Design the front one of two cross frames that tie an unmanned aircraft's landing gear beam to its plastic fuselage. A fuel tank passes through it. Datum: x from the middle, z up from the floor, in mm.

- Gear beam: lies against the frame's rear face, with M5 threads at x −78, 0 and 78, all at z 360.
- Fuselage: the inner wall is about 127 from the middle at its widest, with its floor at z 344.
- Tank: 208 wide, from z 372 to 520, corner radius 40, in foam 4 thick all round.
- Cables pass beside the tank in grommets for 9 mm holes: x ±114.5 at z 418 and 438, and on the left also at z 452 and 466.
- A hard landing pulls the frame down with 3.1 kN, because the wheels stand behind the beam.
- One per aircraft, 120 a year.

The 3.1 kN enters through three screws, about 1 kN each. On 4 mm plate that is 52 MPa of bearing under an M5 screw, easy for 7075 but too much for plywood of that thickness. A flat plate cut by laser needs no tooling, and anodising gives the glue a key.

The outline follows the fuselage's inner wall with 0.2 mm for glue. The thin plastic floor gives under a downward pull, so the load leaves through the two sides, each 136 mm high. On a 4 mm edge the glue there carries about 2.8 MPa in shear. That is the joint to watch in a drop test.

The tank's opening is 216 mm wide with 44 mm corners, which leaves room for the foam. I end the plate at z 480, below the tank's top, so the frame is a U. Its floor strip is 24 mm high and holds the three 5.5 mm screw holes. The six cable holes sit in the arms, with 2 mm of metal left toward the tank.

The model, in build123d:

```python
"""Front gear frame."""

import math
from functools import cache
from build123d import *

PLY = 4  # frames, ribs and webs
CLEAR = {2.2: 2.5, 2.5: 2.9, 2.9: 3.2, 3: 3.4, 4: 4.5, 5: 5.5, 6: 6.6, 8: 8.5}  # holes that screws pass
POD = (
    (0, 0, 397, 397, 397, 2, 2),
    (10, 27, 368, 424, 397, 2, 2.1),
    (30, 49, 344, 451, 399, 2, 2.2),
    (80, 79, 321, 489, 406, 2.1, 2.6),
    (150, 104, 312, 525, 416, 2.2, 3.1),
    (260, 123, 311, 563, 426, 2.3, 3.8),
    (400, 132, 316, 587, 436, 2.4, 4.6),
    (520, 133, 320, 589, 444, 2.5, 5.2),
    (640, 133, 325, 583, 452, 2.8, 5.7),
    (760, 133, 330, 578, 462, 3.2, 6),
    (900, 132, 336, 581, 474, 3.5, 6),
    (1050, 129, 342, 585, 478, 3.8, 6),
    (1240, 122, 351, 587, 478, 4, 6),
)
POD_STATIONS = (0.4, 3, 8, 16, 28, 45, 68, 100, 140, 190, 250, 320, 400, 490, 580, 670, 760, 855, 950, 1045, 1140, 1240)
POD_WALL = 2
TUCK = 0.11  # the sides draw in toward the belly
KEEL = 0.012  # flat crowns fall away from the parting by this much for each step of fullness, as draft
WALL_WAY, WALL_WAY_D = (114.5, 438), 9  # x, z of the cable ways beside the tank
PHASE_WAYS = tuple(WALL_WAY[1] + 14 * k for k in range(3))
TANK_W = 208
TANK_Z = (372, 520)
TANK_R = 40
TANK_BED = 4
GEAR_Y = 1080
BEAM_W = 64
BEAM_SCREWS = (-78, 0, 78)
BEAM_SCREW_Z = 360
COWL = (
    (1217, 122, 351, 542, 478, 5, 6),
    (1300, 113, 357, 542, 470, 4.2, 4.8),
    (1400, 99, 366, 539, 463, 3.3, 3.6),
    (1460, 74, 390, 526, 463, 2.6, 2.7),
    (1492, 44, 424, 503, 463, 2.1, 2.1),
)


def block(x0, x1, y0, y1, z0, z1, mode=Mode.ADD):
    """A block between six faces."""
    add(Solid.make_box(x1 - x0, y1 - y0, z1 - z0, Plane((x0, y0, z0))), mode=mode)


def boss(seats, d, top, bottom, mode=Mode.ADD):
    """Round bosses, or holes, along the z of each seat."""
    add([Solid.make_cylinder(d / 2, top - bottom, Plane(s).offset(bottom)) for s in seats], mode=mode)


def seat(origin, way):
    """A place whose z points along way, and whose x points forward as far as it can."""
    way = Vector(way).normalized()
    ahead = Vector(0, -1, 0) if abs(way.Y) < 0.99 else Vector(1, 0, 0)
    return Plane(origin, x_dir=ahead - way * ahead.dot(way), z_dir=way).location


def blend(rows, at):
    """The values at a place between rows, on curves that never overshoot them."""
    k = max(i for i in range(len(rows) - 1) if i == 0 or rows[i][0] <= at)
    rates = [[(v - u) / (b[0] - a[0]) for u, v in zip(a[1:], b[1:])] for a, b in zip(rows, rows[1:])]
    slopes = [rates[0], *([2 * p * q / (p + q) if p * q > 0 else 0 for p, q in zip(a, b)] for a, b in zip(rates, rates[1:])), rates[-1]]
    h = rows[k + 1][0] - rows[k][0]
    t = (at - rows[k][0]) / h
    return [(1 + 2 * t) * (1 - t) ** 2 * a + t * (1 - t) ** 2 * h * p + t * t * (3 - 2 * t) * b + t * t * (t - 1) * h * q
            for a, b, p, q in zip(rows[k][1:], rows[k + 1][1:], slopes[k], slopes[k + 1])]


@cache
def row_at(rows, y):
    return blend([(math.sqrt(r[0]), *r[1:]) for r in rows], math.sqrt(y))


def hull_point(rows, y, angle, inset=0):
    """A point of a hull at an angle from its keel, inset square to the skin."""
    if inset:
        along = hull_point(rows, y + 0.05, angle) - hull_point(rows, y - 0.05, angle)
        around = hull_point(rows, y, angle + 0.001) - hull_point(rows, y, angle - 0.001)
        return hull_point(rows, y, angle) - along.cross(around).normalized() * inset
    half, bottom, top, mid, above, below = row_at(rows, y)
    u, v = math.sin(angle), -math.cos(angle)
    power, height, tuck = (above, top - mid, 0) if v > 0 else (below, mid - bottom, TUCK)
    r = (abs(u) ** power + abs(v) ** power) ** (-1 / power)
    keel = KEEL * (power - 2) * (2.5 if rows is COWL and v > 0 else 1)  # the cowl's top is low and wide
    return Vector(half * r * u * (1 - tuck * (r * v) ** 2), y, mid + height * r * v * (1 - keel * abs(r * u)))


@cache
def hull(rows, inset=0, past=0):
    """A smooth body through rows, or what lies inset under its skin; past carries it beyond open ends."""
    first, last = rows[0][0], rows[-1][0]
    stations = POD_STATIONS if rows is POD else sorted({first - past, *(first + (last - first) * k / 12 for k in range(13)), last + past})
    wires = []
    for y in stations:
        points = [hull_point(rows, y, k * math.pi / 20, inset) for k in range(40)]
        if y in (stations[0], stations[-1]):
            level = y + inset * (rows is POD and y == stations[0])
            points = [Vector(p.X, level, p.Z) for p in points]
        wires.append(Wire([Edge.make_spline(points, periodic=True, parameters=list(range(41)))]))
    return Solid.make_loft(wires)


GEAR_FRAMES = (GEAR_Y - BEAM_W / 2 - PLY, GEAR_Y + BEAM_W / 2)
WALL_WAYS = [(s * WALL_WAY[0], WALL_WAY[1] + dz) for s in (1, -1) for dz in (0, -20)] + [(WALL_WAY[0], z) for z in PHASE_WAYS[1:]]


def across(y):
    """The plane of a frame: x to the left wing, its y up."""
    return Plane((0, y, 0), x_dir=(1, 0, 0), z_dir=(0, -1, 0))


def pod_section(plane, gap):
    return (hull(POD, POD_WALL + gap) & plane * Face.make_rect(4000, 4000)).faces()[0]


def frame_blank(y, thickness, bottom, top, gap=0.2):
    """A plate across the pod, from its front face at y."""
    with BuildPart(mode=Mode.PRIVATE) as p:
        extrude(Pos(0, -thickness / 2, 0) * pod_section(across(y + thickness / 2), gap), thickness, dir=(0, 1, 0))
        block(0, 200, y - 1, y + 20, bottom, top, Mode.INTERSECT)
        mirror(about=Plane.YZ)
    add(p.part)


def frame_holes(y, spots, d):
    boss([seat((x, y, z), (0, 1, 0)) for x, z in spots], d, 10, -1, Mode.SUBTRACT)


def frame_window(y, z, width, height, radius):
    with BuildSketch(across(y)) as s:
        with Locations((0, z)):
            RectangleRounded(width, height, radius)
    extrude(s.sketch, 10, both=True, mode=Mode.SUBTRACT)


def wall_ways(y):
    frame_holes(y, WALL_WAYS, WALL_WAY_D)


def tank_frame(y, thickness, top):
    frame_blank(y, thickness, 300, top)
    frame_window(y, sum(TANK_Z) / 2, TANK_W + 2 * TANK_BED, TANK_Z[1] - TANK_Z[0] + 2 * TANK_BED, TANK_R + TANK_BED)
    wall_ways(y)


y = GEAR_FRAMES[0]
thickness = PLY
top = 480

with BuildPart() as p:
    tank_frame(y, thickness, top)
    frame_holes(y, [(x, BEAM_SCREW_Z) for x in BEAM_SCREWS], CLEAR[5])

result = p.part
```
